A stereo camera looks forward from a field robot's sensor tower. It stands on a small riser, and this part carries both.

- Two upright 20 mm slotted posts, middles 128 mm apart, have M5 slots in their front faces. The tower is 148 mm wide.
- The riser is 46 mm wide and has a flat underside. A 1/4-20 screw comes from below, on the tower's centreline, 41.5 mm in front of the posts.
- The camera is 160 mm wide. Its middle is 24 mm above the riser's foot, and its front face 57 mm in front of the posts. Nothing may stand in its view.
- Camera and riser weigh about 0.2 kg; jolts reach 3 g. The camera must not nod on rough ground.
- The camera's height must be adjustable on the posts.
- Yearly need: three.

The load is only about 6 N, so steadiness decides, not strength. I use 3 mm 5052 sheet, laser-cut and folded once.

Seen from the front it is a T. A band 148 mm long and 22 mm high spans the tower, with a 5.5 mm hole over each post's slot; loosening two screws lets it slide up or down. From the band's middle a tongue as wide as the riser, 46 mm, runs down and folds forward into the ledge. The band lies 24 mm above the ledge, level with the camera, which therefore has to come off before the screws can be reached.

The ledge ends 57 mm in front of the posts, flush with the camera's face, and so keeps out of its view. A 6.8 mm hole passes the 1/4-20 screw. The ledge's front corners are rounded to 3 mm.

The part in build123d (millimetres):

```python
"""Camera ledge."""

from functools import cache
from build123d import *

CLEAR = {3: 3.4, 4: 4.5, 5: 5.5, 6: 6.6, 8: 9}
SHEET = 2
PROFILE = 20
TOWER_X = 64
POST_Y = (-30, 70)
BRACKET_T = 3
STEREO = (160, 31, 28)
STEREO_Y = -97
STEREO_Z = 586
LEDGE_W, LEDGE_WEB, LEDGE_Z, TRIPOD_HOLE = 46, 22, 562, 6.8  # 1/4-20 tripod screw
TRIPOD_Y = STEREO_Y + STEREO[1] / 2
Z = Vector(0, 0, 1)


def folded(points, plane, t=SHEET, radius=None):
    """Section of a folded sheet: the metal lies left of the points, and the inside radius is one thickness unless given."""
    corners = [Vector(p) for p in points]
    lefts = [Z.cross(b - a).normalized() for a, b in zip(corners, corners[1:])]
    far = [p + n * t for p, n in zip(corners, [lefts[0], *(a + b for a, b in zip(lefts, lefts[1:])), lefts[-1]])]
    with BuildSketch(plane) as sketch:
        with BuildLine():
            Polyline(*corners, *far[::-1], close=True)
        make_face()
        for k in range(1, len(corners) - 1):
            inner, outer = (far[k], corners[k]) if lefts[k - 1].cross(lefts[k]).Z > 0 else (corners[k], far[k])
            fillet(sketch.vertices().sort_by_distance(inner)[0], radius or t)
            fillet(sketch.vertices().sort_by_distance(outer)[0], (radius or t) + t)
    return sketch.sketch


def round_tips(part, across, along, ends=(0, -1), radius=3, t=SHEET):
    """Rounds the free corners of a folded sheet: its short edges that lie furthest along an axis."""
    groups = part.edges().filter_by(across).filter_by(lambda e: abs(e.length - t) < 0.01).group_by(along)
    fillet([e for k in ends for e in groups[k]], radius)


TOWER_W = 2 * TOWER_X + PROFILE
LEDGE_Y = POST_Y[0] - PROFILE / 2


@cache
def make_camera_ledge():
    middle = STEREO_Z - LEDGE_Z
    with BuildPart() as ledge:
        extrude(folded([(STEREO_Y - LEDGE_Y, -BRACKET_T), (0, -BRACKET_T), (0, middle)], Plane.YZ, BRACKET_T), amount=LEDGE_W / 2, both=True)
        round_tips(ledge, Axis.Z, Axis.Y, [0], t=BRACKET_T)
        with BuildSketch(Plane.XZ):
            with Locations((0, middle)):
                RectangleRounded(TOWER_W, LEDGE_WEB, 3)
                with GridLocations(2 * TOWER_X, 0, 2, 1):
                    Circle(CLEAR[5] / 2, mode=Mode.SUBTRACT)
        extrude(amount=BRACKET_T)
        with Locations((0, TRIPOD_Y - LEDGE_Y)):
            Hole(TRIPOD_HOLE / 2)
    return ledge.part


result = make_camera_ledge()
```
